- A small caster rocker swings on this pin, by 2° or so, whenever the robot crosses a joint in its deck.
- Fixed side: two steel legs, each 2 mm thick, outer faces 60.8 mm apart, with 6.2 mm holes in line.
- Moving side: a channel between them, outer faces 56 mm apart, legs 2 mm thick, also with 6.2 mm holes.
- Load: 50 N across the pin, shared by the two ends.
- It must stay in place under vibration, and come out by hand for service once released.
- Beyond each outer face 10 mm is free with the robot's top cover on. With the cover off, the way toward the nose is open above the lower shell's lip, whose top lies 4.3 mm below the pin's axis.
- Dry indoor air, no lubrication planned. Yearly need: 4,000.

The load is small: 25 N at each end, across a gap of 0.4 mm between the legs. A plain 6 mm pin is ample, and the existing holes set that diameter. Free-machining stainless steel 303 needs no plating, which would change the fit.

What matters is keeping it in. Each end has a groove 5 mm in diameter and 0.75 mm wide for a standard retaining clip. The grooves start 0.3 mm outside the fixed legs, so the clips never bind and the pin can turn. For service the top cover and both clips come off, and the pin slides out by hand toward the nose, 64 mm to leave the last leg. It passes 1.3 mm above the shell's lip; a clip left on, 11 mm across, would catch there.

Behind each groove 2 mm of metal remains to hold the clip, and a 0.5 mm chamfer leads the pin through the four holes. It is 67 mm long and ends 3.1 mm past each leg. Both ends are turned on bar stock of the finished diameter.

The model, in FreeCAD:

```python
"""Rocker pin."""

import FreeCAD as App
import Part
from FreeCAD import Vector

SHEET_T = 2
ROCKER_HALF = 27
ROCKER_PIN_D = 6
FORK_PLAY = 0.4
CLIP_GROOVE_D = 5
CLIP_T = 0.7
FORK_HALF = ROCKER_HALF + SHEET_T + FORK_PLAY
CLIP_AT = FORK_HALF + SHEET_T / 2 + 0.3


def turned(profile):
    """A solid of revolution about z from its half section (r, z)."""
    points = [Vector(r, 0, z) for r, z in profile]
    face = Part.Face(Part.makePolygon(points + points[:1]))
    return face.revolve(Vector(0, 0, 0), Vector(0, 0, 1), 360)


radius, groove, wide = ROCKER_PIN_D / 2, CLIP_GROOVE_D / 2, CLIP_T + 0.05  # grooves to DIN 6799
end = [(radius, CLIP_AT), (groove, CLIP_AT), (groove, CLIP_AT + wide), (radius, CLIP_AT + wide), (radius, CLIP_AT + 2.3), (radius - 0.5, CLIP_AT + 2.8), (0, CLIP_AT + 2.8)]

result = turned([(r, -z) for r, z in reversed(end)] + end)
Part.show(result)
```
